- The upper half of a cheese-wedge toy, seen from all sides; it closes the housing and carries the controls.
- Datum: the joint with the bottom shell (z = 0) and the upright axis where the flat sides meet, 23.5° either side of y. Outer top face at z = 58.5; back radius 173 at the joint.
- Bottom shell: three posts end at z = 34.5, at (0, 32) and (±51.1, 150.1), with sockets 6 across and 1.5 deep. 2.9 mm screws come up through them. A lip 1.8 high stands inside the back seam.
- Circuit board: upper face at z = 50, held by two 2.2 mm screws at y = 81.5 ± 29.75.
- Rubber key pad: 46 x 19 with round ends, long way along y, centred at y = 81.5; its wider flange lies under the top.
- Side panels: a flange 1.7 thick, front 2.5 behind each face.
- Knocks from a cat, about 10 N; 100,000 a year.

The top face is the show face, so sink marks decide the shape. The shell is moulded in ABS with a 2.2 mm wall, and the five screw bosses hang from that face.

A boss straight on the skin leaves a lump of plastic that sinks as it cools. Each boss therefore has a moat 1.2 mm wide round its root and is cored just as deep. Both leave 1.6 mm of skin.

The three long bosses end in 5.8 mm spigots at z = 33, which seat in the posts' sockets. The two for the board are 5 mm across and end at z = 50.

The opening for the pad is 46.2 x 19.2 mm, 0.1 mm clear all round, and the pad's flange stays beneath. Rims 6.8 mm wide frame the panels. Ribs 1.3 mm thick stand behind the panel flanges, chamfered at their tips so that the flanges find their way in. A step inside the back edge receives the lip.

The model, in CadQuery:

```python
"""Top shell. Origin on the seam."""

import cadquery as cq
from math import asin, cos, pi, radians, sin, sqrt, tan

HALF = 23.5  # half the tip angle
BACK_R, TIP_R = 173, 6
HALF_H, FOOT_H = 58.5, 3
BULGE_R, BULGE_DROP = 600, 14  # the back's profile: an arc whose centre lies past the seam
EDGE_R, BREAK_R = 17, 1.2  # back to top; the rims' outer edge
RIM = 6.8
PROUD = 0.3
WALL, DRAFT, GAP = 2.2, 0.5, 0.1
LIP_T, LIP_H, LIP_ARC = 1, 1.8, 40  # locating lip in the back seam
RIB_ALONG, RIB_L, RIB_T, RIB_H = (42, 70, 92, 118, 143), 6, 1.3, 4.2  # behind the panels' flanges
SEAM = FOOT_H + HALF_H
SIN, COS = sin(radians(HALF)), cos(radians(HALF))
TIP_POST_Y, REAR_POST = 32, (158, 13)  # along, deep
POST_TOP = 96  # from the ground, as SEAM is; 34.5 above the seam, so that the top shell's bosses can be cored
SPIGOT_D, SPIGOT_H = 5.8, 1.5
MOAT_W, MOAT_DEEP = 1.2, 0.6  # round each boss under the top face, which would sink over a lump
BIG_PILOT = 2.3
SMALL_PILOT = 1.75
SMALL_BOSS = 5
FLANGE_DEEP = 2.5
FLANGE_T = 1.7
PAD_Y = 81.5
KEYPAD_L = 46
KEYPAD_W = 19
BOARD_DOWN = 8.5
BOARD_HOLES = 59.5


def plan(side, along, deep):
    """x and y of a point behind the left (-1) or right (1) face."""
    return side * (along * SIN - deep * COS), along * COS + deep * SIN


def lean(height):
    """What the draft takes from a side over that height."""
    return abs(height) * tan(radians(DRAFT))


def cones(places, root_r, tip_r, root, tip):
    """A cone from z = root up or down to z = tip at each place."""
    way = cq.Vector(0, 0, 1 if tip > root else -1)
    cone = cq.Solid.makeCone(root_r, tip_r, abs(tip - root), cq.Vector(0, 0, root), way)
    return cq.Workplane(obj=cq.Compound.makeCompound([cone.translate(cq.Vector(x, y, 0)) for x, y in places]))


def pegs(places, d, root, tip):
    """Drafted bosses or core pins, d across at their tips."""
    return cones(places, d / 2 + lean(tip - root), d / 2, root, tip)


def lead_in(places, d, z, size=0.3):
    """What chamfers the mouths of holes that run up from z."""
    return cones(places, d / 2 + size, d / 2 - size, z, z + 2 * size)


def block(length, width, root, tip):
    """A drafted rib that hangs from z = root, length x width at its tip."""
    return (
        cq.Workplane("XY")
        .rect(length + 2 * lean(tip - root), width + 2 * lean(tip - root))
        .extrude(root - tip, taper=DRAFT)
        .rotate((0, 0, 0), (1, 0, 0), 180)
        .translate((0, 0, root))
    )


SHELL_POSTS = [(0, TIP_POST_Y), plan(-1, *REAR_POST), plan(1, *REAR_POST)]


def side_profile(plane, inset):
    """Half the wedge's side, from the apex and the seam."""
    bulge_x = BACK_R - sqrt(BULGE_R**2 - BULGE_DROP**2)
    low = asin(BULGE_DROP / (BULGE_R - inset))
    high = asin((HALF_H - EDGE_R + BULGE_DROP) / (BULGE_R - EDGE_R))
    edge_x = bulge_x + (BULGE_R - EDGE_R) * cos(high)

    def bulge(angle):
        return bulge_x + (BULGE_R - inset) * cos(angle), (BULGE_R - inset) * sin(angle) - BULGE_DROP

    def edge(angle):
        return edge_x + (EDGE_R - inset) * cos(angle), HALF_H - EDGE_R + (EDGE_R - inset) * sin(angle)

    return (
        cq.Workplane(plane)
        .moveTo(0, 0)
        .lineTo(*bulge(low))
        .threePointArc(bulge((low + high) / 2), bulge(high))
        .threePointArc(edge((high + pi / 2) / 2), (edge_x, HALF_H - inset))
        .lineTo(0, HALF_H - inset)
        .close()
    )


def wedge(inset):
    """The solid upper half of the wedge, from the seam."""
    deep = inset - PROUD
    tangent = TIP_R / tan(radians(HALF))  # along, where the round tip meets the faces
    return (
        cq.Workplane("XY")
        .moveTo(*plan(-1, 1.3 * BACK_R, deep))
        .lineTo(*plan(-1, tangent, deep))
        .threePointArc((0, TIP_R / SIN - (TIP_R - deep)), plan(1, tangent, deep))
        .lineTo(*plan(1, 1.3 * BACK_R, deep))
        .close()
        .extrude(HALF_H + 1, taper=DRAFT)
        .intersect(side_profile("XZ", inset).revolve(360, (0, 0), (0, 1)))
    )


def panel_windows(reach):
    """The room of both panels, about the seam, out to reach in front of the faces."""
    right = cq.Plane(origin=(*plan(1, 0, TIP_R + 1), 0), xDir=(SIN, COS, 0), normal=(COS, -SIN, 0))
    return (
        side_profile(right, RIM)
        .extrude(TIP_R + 1 + reach)
        .mirror("XY", union=True)
        .mirror("YZ", union=True)
    )


def half_shell():
    """What both shells share, from the seam up: top, back, and the rims that frame the panels."""
    return (
        wedge(0)
        .faces()
        .filter(lambda f: abs(f.normalAt().z - sin(radians(DRAFT))) < 1e-4)  # the flanks and the tip
        .edges()
        .filter(lambda e: e.Center().z > 1 and not (e.geomType() == "LINE" and e.Center().z < HALF_H - 1))
        .fillet(BREAK_R)
        .cut(wedge(WALL))
        .cut(panel_windows(2))
    )


def seam_lip(inner, outer, z0, z1, arc):
    return (
        cq.Workplane("XZ")
        .polyline([(inner, z0), (outer, z0), (outer, z1), (inner, z1)])
        .close()
        .revolve(arc, (0, 0), (0, 1))
        .rotate((0, 0, 0), (0, 0, 1), 90 - arc / 2)
    )


ceiling = HALF_H - WALL
bosses = [  # places, diameter, pilot, its diameter at the far end, tip: on the bottom shell's posts, and for the board
    (SHELL_POSTS, SPIGOT_D, BIG_PILOT, BIG_PILOT - 0.3, POST_TOP - SPIGOT_H - SEAM),
    ([(0, PAD_Y + way * BOARD_HOLES / 2) for way in (-1, 1)], SMALL_BOSS, SMALL_PILOT, SMALL_PILOT - 0.1, HALF_H - BOARD_DOWN)]

shell = half_shell().cut(
    seam_lip(BACK_R - 2 * WALL, BACK_R - WALL + LIP_T + GAP, -1, LIP_H + 2 * GAP, LIP_ARC + 0.4)
)

# short ribs under the top face that stand square behind the panels' flanges
rib = block(RIB_T, RIB_L, HALF_H - WALL / 2, HALF_H - WALL - RIB_H).faces("<Z").edges("|X").chamfer(0.8)
rib_deep = FLANGE_DEEP + FLANGE_T + GAP + RIB_L / 2
for side in (-1, 1):
    for along in RIB_ALONG:
        shell = shell.union(
            rib.rotate((0, 0, 0), (0, 0, 1), 90 - side * HALF).translate((*plan(side, along, rib_deep), 0))
        )

moat_room = wedge(WALL - MOAT_DEEP)
boss_room = wedge(WALL / 2)
for places, d, pilot, core, tip in bosses:
    moats = pegs(places, d + 2 * MOAT_W + 2 * lean(HALF_H - tip), ceiling - RIB_H, HALF_H)
    shell = (
        shell.cut(moats.intersect(moat_room))
        .union(pegs(places, d, HALF_H, tip).intersect(boss_room))
        .cut(pegs(places, core, tip, HALF_H).intersect(moat_room))  # cored as deep as the moats
        .cut(lead_in(places, pilot, tip))
    )

keypad = (
    cq.Workplane("XY", origin=(0, PAD_Y, ceiling))
    .slot2D(KEYPAD_L + 2 * GAP, KEYPAD_W + 2 * GAP, 90)
    .extrude(WALL)
)

result = shell.cut(keypad)
```
